- The face on which a robot's tools are mounted; it turns with the last reducer's output.
- Datum: the reducer's output face. Its nose is 120 mm across, with twelve M8 threads on a 101 mm circle and one 6 mm dowel on the same circle.
- The tool side lies 34 mm in front and follows ISO 9409-1-125-6-M10: outside 160 h8, recess 80 H7, six M10 on a 125 mm circle, dowel hole 10 H7.
- A fixed ring with the nose's lip seal ends 14 mm behind the datum.
- A gauge pin, 6 mm, must find the flange's zero angle from the rim.
- Tool: 210 kg, centred 300 mm ahead of the tool side. Peak torque 1,960 N m.
- Weld spatter, water, frequent tool changes.
- 200 a year.

The tool side is set by the standard; the work is in joining it to the reducer. Twelve M8 screws pass through from the front, their heads sunk 14 mm so that tools sit flat. They fit between recess and tool threads, with 3 mm of metal to the one and nearly 7 to the other.

Peak torque must be held by friction: 12 × 28 kN × 0.12 × 0.0505 m is about 2,040 N m, just above 1,960, and the dowel backs it up. Such tightening would crush aluminium under the heads, so the flange is 42CrMo4, which also keeps the M10 threads sound through many tool changes.

At the back a skirt reaches 12 mm over the nose. It centres the flange and shields the seal from spatter, with 2 mm left to the fixed ring.

The tool threads are blind, in metal 34 mm thick, so no water gets through them. A reamed 6 mm hole in the rim takes the gauge pin. The piece is turned, drilled and reamed, then blackened, which keeps the fits.

The part in build123d (millimetres):

```python
"""Tool flange. z points toward the tool; the reducer's output face, the datum, lies at z = 226, and the tool side at z = 260."""

import math
from collections import namedtuple
from build123d import *

FLANGE_X = 260
EDGE = 0.5
SLIP = 0.04
MODULE, BACKLASH = 2, 0.16
SPLINE_MODULE = 0.5
SPLINE_SHIFT = 0.3
SPLINE_PLAY = 0.02
SMALL_DOWEL = 6
PITCH = {3: 0.5, 4: 0.7, 5: 0.8, 6: 1, 8: 1.25, 10: 1.5, 12: 1.75, 16: 2, 20: 1.5, 24: 2, 42: 1.5}
TAP_DRILL = {3: 2.5, 4: 3.3, 5: 4.2, 6: 5, 8: 6.8, 10: 8.5, 12: 10.2, 16: 14, 20: 18.5, 24: 22, 42: 40.5}
CLEARANCE = {3: 3.4, 4: 4.5, 5: 5.5, 6: 6.6, 8: 9, 10: 11, 12: 13.5, 16: 17.5}
COUNTERBORE = {5: 10, 6: 11, 8: 14.5, 10: 17.5, 12: 20, 16: 26}
DRILL_POINT = math.tan(math.radians(31))
CENTRE = [(0, 0)]


def on_y(x, y, z, way=1):
    return Plane((x, y, z), (1, 0, 0), (0, way, 0)).location


def up(z):
    return Pos(0, 0, z)


def spin(angle):
    return Rot(0, 0, angle)


FLIP = Rot(180, 0, 0)


def polar(r, angle):
    return r * math.cos(math.radians(angle)), r * math.sin(math.radians(angle))


def bolt_circle(r, count, first=0):
    return [polar(r, first + 360 * k / count) for k in range(count)]


def each(place, spots):
    return [place * Pos(*spot) for spot in spots]


def belt(circles, inset=0):
    """The outline that runs anticlockwise round circles (x, y, r); a negative r is a hollow bend."""
    circles = [(Vector(x, y), r - inset) for x, y, r in circles]
    runs = []
    for (a, ra), (b, rb) in zip(circles, circles[1:] + circles[:1]):
        angle = math.atan2((b - a).Y, (b - a).X) - math.acos((ra - rb) / (b - a).length)
        out = Vector(math.cos(angle), math.sin(angle))
        runs.append((a + out * ra, b + out * rb, Vector(-out.Y, out.X)))
    edges = []
    for (start, end, way), following in zip(runs, runs[1:] + runs[:1]):
        edges += [Edge.make_line(start, end), Edge.make_tangent_arc(end, way, following[0])]
    return Wire(edges)


def polygon(points):
    return Face(Wire.make_polygon([Vector(*p) for p in points]))


def spun(points, place=Location()):
    """Points (r, z) revolved about z."""
    return Solid.revolve(polygon([(r, 0, z) for r, z in points]), 360, Axis.Z).moved(place)


def rod(d, z0, z1, place=Location()):
    return Solid.make_cylinder(d / 2, z1 - z0).moved(place * up(z0))


def block(x0, x1, y0, y1, z0, z1):
    return Solid.make_box(x1 - x0, y1 - y0, z1 - z0).moved(Pos(x0, y0, z0))


def cut(*shapes):
    add(list(shapes), mode=Mode.SUBTRACT)


Holes = namedtuple("Holes", "place spots d depth flat tap thread sink ream", defaults=(False, 0, 0, 0, False))


def drilled(place, spots, d, depth, ream=False):
    return [Holes(place, spots, d, depth, ream=ream)]


def tapped(place, spots, m, depth):
    return [Holes(place, spots, TAP_DRILL[m], depth + 3 * PITCH[m], tap=m, thread=depth)]


def dowelled(place, spots, d):
    return drilled(place, spots, d, d + 2, ream=True)


def zeroing(place):
    return drilled(place, CENTRE, 6, 9, ream=True)


def spot_faced(place, spots, d, depth):
    return [Holes(place, spots, d, depth, flat=True)]


def counterbored(place, spots, m, depth, sunk):
    return spot_faced(place, spots, COUNTERBORE[m], sunk) + drilled(place * up(-sunk), spots, CLEARANCE[m], depth - sunk)


def hole_solids(h):
    r, mouth = h.d / 2, (h.tap or h.d) / 2
    side = [(h.sink / 2, 0), (r, r - h.sink / 2)] if h.sink else [(mouth, 0)]
    side += [(mouth, -h.thread), (r, -h.thread)] if h.tap else []
    tool = [(0, 1), (side[0][0], 1), *side, (r, -h.depth), (0, -h.depth - (0 if h.flat else r * DRILL_POINT))]
    return [spun(tool, place) for place in each(h.place, h.spots)]


def drill(patterns):
    if patterns:
        cut(*(solid for h in patterns for solid in hole_solids(h)))


def key_outline(width, length):
    return Face(belt([(0, (width - length) / 2, width / 2), (0, (length - width) / 2, width / 2)]))


def key_place(seat):
    """On the keyseat's floor, which faces +x."""
    return Plane((seat.d / 2 - seat.depth, 0, seat.z), (0, 1, 0), (1, 0, 0)).location


def key_solid(seat, height):
    return Solid.extrude(key_outline(seat.width, seat.length), (0, 0, height)).moved(key_place(seat))


def keyway(d, width, deep, z0, z1):
    return block(0, d / 2 + deep, -width / 2, width / 2, z0, z1)


Round = namedtuple("Round", "start outside inside lead", defaults=((), None))


def flank(start, steps, inside=False, edge=EDGE, lead=None):
    """The points (r, z) of one side, with its outer corners chamfered."""
    way, points, z0 = 1 if inside else -1, [], start
    for k, (d, z1) in enumerate(steps):
        free = [d > 0 and (not 0 <= j < len(steps) or way * (steps[j][0] - d) > 2.5 * edge) for j in (k - 1, k + 1)]
        points += [(d / 2 + way * edge, z0), (d / 2, z0 + edge)] if free[0] else [(d / 2, z0)]
        points += [(d / 2, z1 - edge), (d / 2 + way * edge, z1)] if free[1] else [(d / 2, z1)]
        z0 = z1
    if lead:
        points[:2] = [(steps[0][0] / 2 - lead[0], start), (steps[0][0] / 2, start + lead[1])]
    return [p for p, q in zip(points, [None] + points) if p != q]


def turn(shape, edge=EDGE):
    inside = flank(shape.start, shape.inside or [(0, shape.outside[-1][1])], True, edge)
    for _ in range(2):  # a blind bore leaves the axis
        if len(inside) > 2 and inside[-1][0] == inside[-2][0] == 0 and inside[-1][1] == inside[-2][1]:
            inside.pop()
        inside.reverse()
    revolve(polygon([(r, 0, z) for r, z in flank(shape.start, shape.outside, False, edge, shape.lead) + inside[::-1]]), Axis.Z)


def tooth_gap(teeth, module, backlash, shift=0, depth=2.4):
    """One flank of a tooth gap that is centred on +x, from the root to past the tip, as (r, angle)."""
    pitch_r, alpha = teeth * module / 2, math.radians(20)
    base, root = pitch_r * math.cos(alpha), pitch_r + (shift - 1.25) * module
    involute = lambda r: math.tan(math.acos(min(base / r, 1))) - math.acos(min(base / r, 1))
    half = ((math.pi - 4 * shift * math.tan(alpha)) * module + backlash) / 4 / pitch_r - involute(pitch_r)
    return [(r, half + involute(r)) for r in (root + module * depth * k / 4 for k in range(5))]


def gap_outline(side, shift=0):
    left, right = ([Vector(r * math.cos(a) - shift, way * r * math.sin(a)) for r, a in side] for way in (1, -1))
    return Wire([Edge.make_spline(right), Edge.make_line(right[-1], left[-1]), Edge.make_spline(left[::-1]), Edge.make_line(left[0], right[0])])


def grooves(side, count, first, z0, z1):
    """Equal grooves round z; first is in pitches from +x."""
    groove = Solid.extrude(Face(gap_outline(side)), (0, 0, z1 - z0))
    return [groove.moved(up(z0) * spin((k + first) * 360 / count)) for k in range(count)]


def tooth_gaps(teeth, z0, z1):
    """Between spur teeth, the first of which is centred on +x."""
    return grooves(tooth_gap(teeth, MODULE, BACKLASH), teeth, 0.5, z0 - 0.1, z1 + 0.1)


def spline_teeth(d):
    return round(d / SPLINE_MODULE) - 3


def spline_gap(d, play=SPLINE_PLAY):
    return tooth_gap(spline_teeth(d), SPLINE_MODULE, play, SPLINE_SHIFT, 2.5)


def spline_gaps(d, z0, z1):
    return grooves(spline_gap(d), spline_teeth(d), 0.5, z0 - 0.1, z1 + 0.1)


Reducer = namedtuple("Reducer", "length flange_d flange_z seat_d body_d nose_d nose pilot_d pilot case_bolts case_m carrier_bolts carrier_m dowel case_dowel carrier_dowel nose_first", defaults=(False,))
TWIST = Reducer(84, 176, (-51, -31), 140, 130, 120, 30, 0, 0, bolt_circle(79, 16, 11.25), 6, bolt_circle(50.5, 12, 15), 8, SMALL_DOWEL, 45, 180)


def carrier_dowel(unit):
    return [polar(math.hypot(*unit.carrier_bolts[0]), unit.carrier_dowel)]


def carrier_dowel_hole(place, unit):
    return dowelled(place * Pos(*carrier_dowel(unit)[0]) * FLIP, CENTRE, unit.dowel)


TWIST_X = 226
TOOL_D = 160
TOOL_START = 214


def circlip_groove(clip):
    return rod(max(clip.groove, clip.seat + 1), clip.z, clip.z + clip.width) - rod(min(clip.groove, clip.seat - 1), clip.z, clip.z + clip.width)


TOOL_FLANGE = Round(TOOL_START, [(TOOL_D, FLANGE_X)], [(TWIST.nose_d + SLIP, TWIST_X), (0, FLANGE_X - 8), (80, FLANGE_X)])
TOOL_FLANGE_HOLES = (counterbored(up(FLANGE_X), TWIST.carrier_bolts, 8, FLANGE_X - TWIST_X, 14) + tapped(up(FLANGE_X), bolt_circle(62.5, 6, 30), 10, 16)
                     + drilled(up(FLANGE_X), [(62.5, 0)], 10, 12, ream=True))
TOOL_FLANGE_DATUMS = carrier_dowel_hole(up(TWIST_X), TWIST) + zeroing(on_y(0, -TOOL_D / 2, TWIST_X + 5, -1))
shape = TOOL_FLANGE
holes = TOOL_FLANGE_HOLES + TOOL_FLANGE_DATUMS
keyseats = ()
slots = ()
teeth = None
spline = None
circlips = ()

with BuildPart() as piece:
    turn(shape)
    drill(holes)
    for seat in keyseats:
        cut(key_solid(seat, 10))
    for slot in slots:
        cut(keyway(*slot))
    for clip in circlips:
        cut(circlip_groove(clip))
    gaps = tooth_gaps(*teeth) if teeth else []
    gaps += spline_gaps(*spline) if spline else []
    if gaps:
        cut(*gaps)

result = piece.part
```
